The tape guide of a component feeder lifts 30° for threading, and this part is its axis. Measure from the feeder's back face. The guide's rear flange fills 0 to 0.8 mm and its front flange 11.6 to 12.4 mm; both have 3.1 mm bores. Between them a cast aluminium lug, 0.95 to 11.5 mm, has a through bore of 3.00 mm.

The part can go in only from the front. It must keep the guide from drifting sideways, and nothing may stand behind 0 or in front of 15 mm. Hand loads reach 25 N. The guide is opened at each tape change, without lubrication. Yearly need: 4,000.

One diameter can do both jobs here. At 3.03 mm the shank presses into the lug's 3.00 mm bore, yet leaves 0.07 mm of play in the guide's 3.1 mm bores. It therefore needs no steps and can be ground in one pass.

The material is 420 stainless, turned and hardened to 50 HRC, because the guide's thin flanges rub on it dry.

The shank is 12.5 mm long. It starts flush with the back face, passes both flanges, and ends 0.1 mm beyond the front one. There an 8 mm head, 1.2 mm thick, keeps the front flange from sliding off and ends at 13.7 mm, inside the limit. A small bevel on the leading end helps it into the bores. At 25 N, with the flange right beside the lug, bending is negligible.

The part in CadQuery (millimetres):

```python
"""Hinge pin."""

import cadquery as cq

BACK = 2  # back wall; the tape runs in front of it
TAPE = 8
LANE = TAPE + 0.5  # tape track 8.5
FACE = BACK + LANE
PIN_PRESS = 0.03
END_PLAY = 0.1
SIDE_PLATE_T = 0.8
GUIDE_T = 0.8
GUIDE_FRONT = FACE + SIDE_PLATE_T + 0.3
HINGE_PIN_D, HINGE_PIN_HEAD = 3, (8, 1.2)


def turning(section):
    """A section of (radius, z) corners revolved about z."""
    return cq.Workplane("XZ").polyline(section).close().revolve(360, (0, 0), (0, 1))


r, under = (HINGE_PIN_D + PIN_PRESS) / 2, GUIDE_FRONT + GUIDE_T + END_PLAY
head, top = HINGE_PIN_HEAD[0] / 2, under + HINGE_PIN_HEAD[1]

result = turning([(0, 0), (r - 0.1, 0), (r, 0.2), (r, under), (head, under), (head, top - 0.4), (head - 0.4, top), (0, top)])
```
